A table top tilts through 31° on a 12 mm pin over each of its two legs. The pin is held by one piece on either side of the leg, a 55 mm square stainless tube, with its axis 24 mm above the tube's end. Between the two swings a block with a nose of 16 mm radius; the top's underside passes 30 mm from the axis. Each pair takes up to 750 N from the tilt drive, and one piece may take a 200 N sideways push along the pin. Make 400 a year.

The sideways push governs. It bends the plate where it leaves the leg with 200 N × 24 mm = 4.8 N m. At that height the plate is about 40 mm wide, and 5 mm of thickness keeps the stress near 29 MPa. The drive's 375 N per plate is small beside that.

The outline is cut by laser from stainless 304, which welds to the leg. It laps 28 mm down the leg's wall and is 44 mm wide there, so 5.5 mm remain on each side for the weld. It narrows to a round end of 18 mm radius about the pin, which clears the top's underside by 12 mm at every angle. The 12 mm hole is reamed to size in line with the others on the welded legs, because welding pulls the plates out of line. Cut to the full 12 mm by the laser, it would leave the reamer nothing. So the laser cuts it to 11 mm, which leaves 0.5 mm all round to bore and ream.

The part in CadQuery (millimetres):

```python
"""One of the two plates that hold a pin. Zero is on the pin's axis, at one face of the plate; x points up and z along the pin."""

import math
import cadquery as cq

PIVOT_Z = 850  # tilt axis above the floor
LEG_TOP = PIVOT_Z - 24
PLATE_T = 5  # the plate's thickness
FORK_W, FORK_LAP, FORK_R, TILT_PIN_D = 44, 28, 18, 12
REAM_SPARE = 1  # by which the laser cuts the hole smaller than the pin; it is bored and reamed in line on the welded legs


def eye_plate(root, length, r):
    """A plate that narrows from its root at x = -length to a round end about the origin."""
    reach = math.hypot(length, root / 2)
    lean = math.atan2(root / 2, length) - math.asin(r / reach)
    tip = (r * math.sin(lean), r * math.cos(lean))
    return (
        cq.Workplane("XY")
        .moveTo(*tip)
        .lineTo(-length, root / 2)
        .lineTo(-length, -root / 2)
        .lineTo(tip[0], -tip[1])
        .threePointArc((r, 0), tip)
        .close()
    )


root = FORK_W
length = PIVOT_Z - LEG_TOP + FORK_LAP
r = FORK_R
hole = TILT_PIN_D - REAM_SPARE

result = (
    eye_plate(root, length, r)
    .extrude(PLATE_T)
    .faces(">Z")
    .workplane(origin=(0, 0, PLATE_T))
    .hole(hole)
)
```
